The latch that holds a breaker closed swings on a shaft between two plates. The latch is bored to suit the shaft and must turn with it. Positions are in mm from the breaker's middle.

- Bushes: 12 mm bore, from 43 to 51 and from 166 to 186
- The latch is 8 wide, centred at 88. It loads the shaft with about 2,000 N for as long as the breaker is closed, and with about 4,600 N for a moment as the load lands.
- A torsion spring, 18.5 inside, lies round the shaft beside the latch.
- End float 0.4, with a 1 mm shim at the outer bush. Shims from 0 to 2 must fit, to suit the welded frame.
- The shaft goes in sideways between faces at 51 and 179. The outer bush is slipped over its end last.
- 10,000 operations; 1,000 shafts a year

Between the bushes' near edges the load stands 37 mm from one and 78 mm from the other. So 2,000 N bends the shaft with 2,000 × 37 × 78/115, about 50 N m.

At the bushes' 12 mm, that alone would be about 300 MPa, and 680 as the load lands. I therefore make the shaft 15.95 mm between the journals, which still clears the spring. A 3 mm cross hole takes the pin that turns shaft and latch together. Even with the hole in line with the load, the stress is about 185 MPa held and 430 at the peak. 42CrMo4, hardened and tempered, bears that with a good margin.

The journals are ground to 11.95 mm. Their shoulders stand 113.6 mm apart, which with the 1 mm shim leaves 0.4 mm of float. Ends of 6 and 7 mm keep the whole shaft at 126.6 mm, short enough to pass between the faces.

CAD program (CadQuery, mm):

```python
"""Latch shaft. Hardened and tempered; its shoulders set its end float."""

import cadquery as cq

SHEET = 4
INNER, OUTER = 46, 179  # faces of the two plates that look toward the breaker's middle
PLAY = 0.2
RUN = 0.05
LATCH_X = 88
SMALL_D = 12
LATCH_SHAFT_D = 16
BUSH_FLANGE = 3
SHORT_BUSH = 8
LONG_BUSH = 20
SHAFT_END = 6
SHAFT_SHIM = 1

BUSH_SPAN = (INNER - BUSH_FLANGE + SHORT_BUSH + PLAY / 2, OUTER + SHEET + BUSH_FLANGE - LONG_BUSH - SHAFT_SHIM - 1.5 * PLAY)  # where the shaft's two shoulders stand

end_d = SMALL_D - RUN
shaft = (
    cq.Workplane("XY", origin=(0, 0, BUSH_SPAN[0] - SHAFT_END))
    .circle(end_d / 2)
    .extrude(SHAFT_END)
    .faces(">Z")
    .workplane()
    .circle((LATCH_SHAFT_D - RUN) / 2)
    .extrude(BUSH_SPAN[1] - BUSH_SPAN[0])
    .faces(">Z")
    .workplane()
    .circle(end_d / 2)
    .extrude(SHAFT_END + SHAFT_SHIM)
    .faces("<Z or >Z")
    .edges()
    .chamfer(0.3)
)

latch_hole = cq.Workplane("YZ", origin=(0, 0, LATCH_X)).circle(3 / 2).extrude(LATCH_SHAFT_D / 2, both=True)

result = shaft.cut(latch_hole)
```
